- Surrounds the propeller of a pool robot's pump and leads water up to the outlet grille, at 14 m³/h or more.
- Datum: the propeller's axis; heights from the floor.
- Propeller: 66 mm across, heights 178 to 196. The screw head on top is 5.6 mm across and reaches 198.4.
- Four bosses for 3.5 mm screws at x ±38, y ±32, tops at 177.
- Grille over it: underside at 200.5, opening 66 mm across, twelve 1.2 mm spokes, the first along x, a 7 mm hub, and a 1.2 mm ring of 44 mm mean diameter.
- Together with the grille it must stop a 5.6 mm probe.
- Suction of 0.05 bar, about 18 N; chlorinated water. Yearly need: 20,000.

One ABS moulding can be flange, bore and finger guard together, since all of them open along the axis.

The bore is 68 mm across, about 1 mm clear of the upper half of the blades. A wider gap would leak more water back past their tips. Below, it flares to 80 mm, so that water turns in smoothly. A 2.2 mm flange sits on the four bosses, and a fillet joins it to the barrel. The top ends at 200.2, 0.3 mm under the grille.

The guard is three thin rings of 9, 31.2 and 55.5 mm mean diameter, at heights 197 to 200.2. They fall between the grille's hub, ring and rim, and the widest way left is about 5.2 mm with both parts centred; a shift between them is to be tested. Six spokes carry them and lie under six of the grille's, so they block little more. The smallest ring is open in the middle: the propeller's screw head turns inside it, with 1.1 mm to spare.

The part in build123d (millimetres):

```python
"""Duct."""

from functools import cache
from math import atan2, cos, radians, tan
from build123d import *

DRAFT = 1.0
RIB_DRAFT = 0.6
ST35 = dict(d=3.5, head=6.6, high=2.9, pilot=2.8, clear=3.9, boss=7.2)
GRILLE_Z = 207.5
GRILLE_DEEP = 7
GRILLE_BAR = 1.2
IMPELLER_D = 66
DUCT_LOW, DUCT_TOP, DUCT_WALL, DUCT_POST = 177, GRILLE_Z - GRILLE_DEEP - 0.3, 2.2, (38, 32)
SCREEN_LOW, SCREEN_RINGS, SCREEN_SPOKES = 197, (9, 31.2, 55.5), 6  # with the grille, they leave no way for a 5.6 finger probe


def lean(height, angle=DRAFT):
    """How far a drafted wall leans over that height."""
    return abs(height) * tan(radians(angle))


def outline(corners, inset=0.0):
    """A closed wire through corners (x, y) or (x, y, radius), anticlockwise, moved inward by inset."""
    points, turns = [Vector(c[0], c[1]) for c in corners], []
    for k, corner in enumerate(corners):
        before, after = (points[k] - points[k - 1]).normalized(), (points[(k + 1) % len(points)] - points[k]).normalized()
        turn = atan2(before.cross(after).Z, before.dot(after))
        left = Vector(-before.Y - after.Y, before.X + after.X).normalized()
        point, side = points[k] + left * (inset / cos(turn / 2)), 1 if turn > 0 else -1
        if len(corner) > 2 and corner[2]:
            radius = max(corner[2] - side * inset, 0.3)
            run = radius * tan(abs(turn) / 2)
            turns.append((point - before * run, point + left * (side * radius * (1 / cos(turn / 2) - 1)), point + after * run))
        else:
            turns.append((point,))
    edges = []
    for here, there in zip(turns, turns[1:] + turns[:1]):
        edges += [Edge.make_three_point_arc(*here)] if len(here) > 1 else []
        edges.append(Edge.make_line(here[-1], there[0]))
    return Wire(edges)


def anticlockwise(corners):
    area = sum(a[0] * b[1] - a[1] * b[0] for a, b in zip(corners, [*corners[1:], corners[0]]))
    return list(corners) if area > 0 else list(corners)[::-1]


def prism(corners, root, tip, draft=DRAFT, inset=0.0, plane=Plane.XY):
    """A prism that has its outline at the tip and grows by the draft toward the root."""
    base = Face(outline(anticlockwise(corners), inset - lean(tip - root, draft)))
    if not draft:
        return plane * Solid.extrude(base, (0, 0, tip - root)).translate((0, 0, root))
    solid = Solid.extrude_taper(base, (0, 0, abs(tip - root)), draft)
    return plane * (solid if tip > root else solid.mirror(Plane.XY)).translate((0, 0, root))


def slab(x0, x1, y0, y1, root, tip, r=0, draft=DRAFT, inset=0.0, plane=Plane.XY):
    return prism([(x0, y0, r), (x1, y0, r), (x1, y1, r), (x0, y1, r)], root, tip, draft, inset, plane)


def peg(d, root, tip, x=0.0, y=0.0, draft=RIB_DRAFT, plane=Plane.XY):
    """A round boss, or the core pin of a hole: d across at the tip, wider toward the root."""
    base = Plane((x, y, root), x_dir=(1, 0, 0), z_dir=(0, 0, 1 if tip > root else -1))
    if not draft:
        return plane * Solid.make_cylinder(d / 2, abs(tip - root), base)
    return plane * Solid.make_cone(d / 2 + lean(tip - root, draft), d / 2, abs(tip - root), base)


def turned(corners, axis=Axis.Z):
    """A solid of revolution from corners (radius, height) or (radius, height, corner radius)."""
    return Solid.revolve(Plane.XZ * Face(outline(anticlockwise(corners))), 360, axis)


def four(x, y):
    return [(x, y), (-x, y), (-x, -y), (x, -y)]


def sleeve(outer, inner, root, tip, x=0.0, y=0.0, draft=RIB_DRAFT, plane=Plane.XY):
    """A tube that stands on root: outer at the tip, inner at the root, both drafted toward the tip."""
    return peg(outer, root, tip, x, y, draft, plane) - peg(inner, tip, root, x, y, draft, plane)


def level(part, z, rank=-1):
    """One of the flat faces at that height, by area: the largest, unless another is asked for."""
    return part.faces().filter_by(Plane.XY).filter_by_position(Axis.Z, z - 0.01, z + 0.01).sort_by(SortBy.AREA)[rank]


def roots(face):
    """The edges round all that stands on a face."""
    return [edge for wire in face.inner_wires() for edge in wire.edges()]


def spokes(count, inner, outer, root, tip):
    with BuildPart() as ribs:
        with PolarLocations(0, count):
            add(slab(inner, outer, -0.7, 0.7, root, tip, draft=RIB_DRAFT))
    return ribs.part


def duct_body(depth, low):
    """The bell-mouthed bore round the impeller, grown by depth."""
    bore = IMPELLER_D / 2 + 1
    return turned([(0, low), (bore + 6 + depth, low), (bore + 0.3 + depth, DUCT_LOW + 5 + depth / 2, 8 - depth), (bore + depth, DUCT_TOP), (0, DUCT_TOP)])


@cache
def make_duct():
    """Its mouth carries a finger screen, whose rings halve the grille's openings."""
    with BuildPart() as duct:
        with BuildSketch(Plane.XY.offset(DUCT_LOW)):
            RectangleRounded(2 * DUCT_POST[0] + 16, 2 * DUCT_POST[1] + 26, 10)
            with Locations(*four(*DUCT_POST)):
                Circle(ST35["clear"] / 2, mode=Mode.SUBTRACT)
        extrude(amount=DUCT_WALL)
        add(duct_body(DUCT_WALL, DUCT_LOW + 1))
        fillet(max(roots(level(duct, DUCT_LOW + DUCT_WALL)), key=lambda edge: edge.length), DUCT_WALL)
        add([duct_body(0, DUCT_LOW), peg(IMPELLER_D + 2.1, DUCT_TOP, SCREEN_LOW)], mode=Mode.SUBTRACT)
        add([sleeve(d + GRILLE_BAR, d - GRILLE_BAR, SCREEN_LOW, DUCT_TOP) for d in SCREEN_RINGS])
        add(spokes(SCREEN_SPOKES, SCREEN_RINGS[0] / 2, IMPELLER_D / 2 + 2, SCREEN_LOW, DUCT_TOP))
    return duct.part


result = make_duct()
```
